The strut beside a wearer's thigh must swing at the hip and also turn about its own length. One piece joins the two motions. Datum: the hip's cross pivot, with distances measured down the thigh.

- Cross pivot: a fork gap of 16.15 mm, a 12 mm pin, and two bushes of 14 mm outside with 1 mm flanges. The thigh swings 30 degrees back and 120 forward. A fixed stop with an 8 mm pad stands 20.5 mm straight above the axis.
- Turning joint: its axis lies 6 mm behind the pivot. The strut's neck, 28 mm across, brings two 16 mm bore bushes, chamfered 0.5 mm at the flange, whose outer flange faces are at 36 and 83 mm.
- The neck has windows at 60 mm for a 5 mm cross pin parallel to the pivot, which limits the turn to 25 degrees each way.
- Load: 312 N down the strut, and up to 38 N m sideways.
- Yearly need: 20.

One milled piece of 7075-T6 holds both axes true to each other. The upper end is a 14 mm blade with a 23 mm radius. It is bored 14 mm for the bushes and notched along an arc for the padded stop.

A 28 mm collar ends at 36 mm, and its face passes the 312 N to the strut through the upper flange. From there a ground journal of 15.97 mm runs to 83.1 mm. That is 0.1 mm past the lower flange, so a washer drawn against its end keeps the neck on without binding it. The end is tapped M5, 12 mm deep, for that washer's screw.

Sideways bending is greatest at the journal's root: 38,000 / 402 = 95 MPa. The 4.98 mm cross hole at 60 mm grips the stop pin. It halves the section where the moment has also halved, so the stress there is about the same.

In a sharp corner at the journal's root, repeated steps could start a crack. So the root has a 0.4 mm radius, which clears the bush's 0.5 mm chamfer. Even so, the stress peaks at about 2.5 times the sum, near 240 MPa, and at the hole's edge at about twice. That is under the 500 MPa or so at which 7075-T6 yields, but the life under repeated full load is still to be tested.

The part in build123d (millimetres):

```python
"""Hip tongue. The origin is the middle of the hip's cross pivot; x runs down the thigh, y backward, z along the pivot."""

import math
from build123d import *

KNEE_BACK = 6  # the turning joint's axis lies so far behind the pivot
RANGES = {"girdle": (0, 90), "girdle fold": (10, 160), "swivel": (-140, 50), "abduction": (-30, 90), "shoulder": (-35, 135), "elbow": (0, 118),
          "hip abduction": (-12, 20), "hip": (-30, 120), "hip rotation": (-25, 25), "knee": (0, 120), "ankle": (-35, 35), "ankle roll": (-20, 20)}
LEAD_IN = 0.4  # of the journal's end, and of bores unless another is given
PITCH = {2.5: 0.45, 3: 0.5, 4: 0.7, 5: 0.8, 6: 1.0, 10: 1.5}
PIN_PLAY = 0.03
BUSH_D = 14
BUSH_WALL = 1
TONGUE_T = 14
TONGUE_R = 23
FORK_W = 28.55
EAR_R = 16
THROAT_R = 6.5
NARROW = dict(size="Narrow", bush=7, tongue=TONGUE_T, rim=TONGUE_R, throat=31, fork=FORK_W, stop=28, stop_at=20.5)
STOP_D = 5
STOP_PAD = 8
STOP_PLAY = 0.3
DOWEL_TIGHT = STOP_D - 0.02
COLLAR_FROM, COLLAR_TO = 30, 36
JOURNAL_D = 16
JOURNAL_ROOT_R = 0.4  # clears the 0.5 chamfer of the upper bush
JOURNAL_PLAY = 0.1
JOURNAL_TAP = 12
NECK_D = 28
NECK_TO = 82
NECK_STOP = 60
UP, DOWN = (Align.CENTER, Align.CENTER, Align.MIN), (Align.CENTER, Align.CENTER, Align.MAX)


def bore(d, depth):
    """A flat hole down from each current location."""
    Cylinder(d / 2, depth, align=DOWN, mode=Mode.SUBTRACT)


def seat(d, depth, lead_in=LEAD_IN):
    """A bore with a lead-in."""
    bore(d, depth)
    Cone(d / 2, d / 2 + lead_in, lead_in, align=DOWN, mode=Mode.SUBTRACT)


def tapped(d, depth):
    """A blind thread, with the tap drill two pitches deeper."""
    bore(d, depth)
    bore(d - PITCH[d], depth + 2 * PITCH[d])


def stop_notch(radius, pin_d, first, last):
    """The arc in which a stop pin travels from one angle to the other."""
    spare = math.degrees(STOP_PLAY / radius)
    with BuildSketch() as notch:
        SlotArc(Edge.make_circle(radius, start_angle=first + spare, end_angle=last - spare), pin_d + 2 * STOP_PLAY)
    return notch.sketch


def tongue_cuts(kind, low, high):
    """The bore for both bushes, and the stop notch of a tongue that turns from low to high."""
    extrude(stop_notch(kind["stop_at"], STOP_PAD, 180 - high, 180 - low), kind["tongue"], both=True, mode=Mode.SUBTRACT)
    with Locations(*(Plane((0, 0, s * kind["tongue"] / 2), (1, 0, 0), (0, 0, s)) for s in (-1, 1))):
        seat(BUSH_D, kind["tongue"], BUSH_WALL)


def tongue_blade(offset, collar, low, high):
    """Adds a tongue with a round collar, and gives the collar's face."""
    with BuildSketch() as blade:
        Circle(TONGUE_R)
        with Locations((0, offset)):
            Rectangle(COLLAR_FROM, 2 * EAR_R, align=(Align.MIN, Align.CENTER))
        fillet([v for v in blade.vertices() if 0 < v.X < TONGUE_R - 0.5], THROAT_R)
    extrude(blade.sketch, TONGUE_T / 2, both=True)
    shoulder = Plane((COLLAR_TO, offset, 0), (0, 0, 1), (1, 0, 0))
    with Locations(shoulder):
        Cylinder(collar / 2, COLLAR_TO - COLLAR_FROM, align=DOWN)
    tongue_cuts(NARROW, low, high)
    return shoulder


JOURNAL_END = NECK_TO + BUSH_WALL + JOURNAL_PLAY
journal = JOURNAL_D - PIN_PLAY

with BuildPart() as tongue:
    shoulder = tongue_blade(KNEE_BACK, NECK_D, -RANGES["hip"][1], -RANGES["hip"][0])
    with Locations(shoulder):
        Cylinder(journal / 2, JOURNAL_END - COLLAR_TO - LEAD_IN, align=UP)
        with Locations((0, 0, JOURNAL_END - COLLAR_TO)):
            Cone(journal / 2, journal / 2 - LEAD_IN, LEAD_IN, align=DOWN)
            tapped(5, JOURNAL_TAP)
    fillet([edge for edge in tongue.edges().filter_by(GeomType.CIRCLE) if abs(edge.center().X - COLLAR_TO) < 0.01 and abs(edge.radius - journal / 2) < 0.01], JOURNAL_ROOT_R)
    with Locations((NECK_STOP, KNEE_BACK)):
        Hole(DOWEL_TIGHT / 2)

result = tongue.part
```
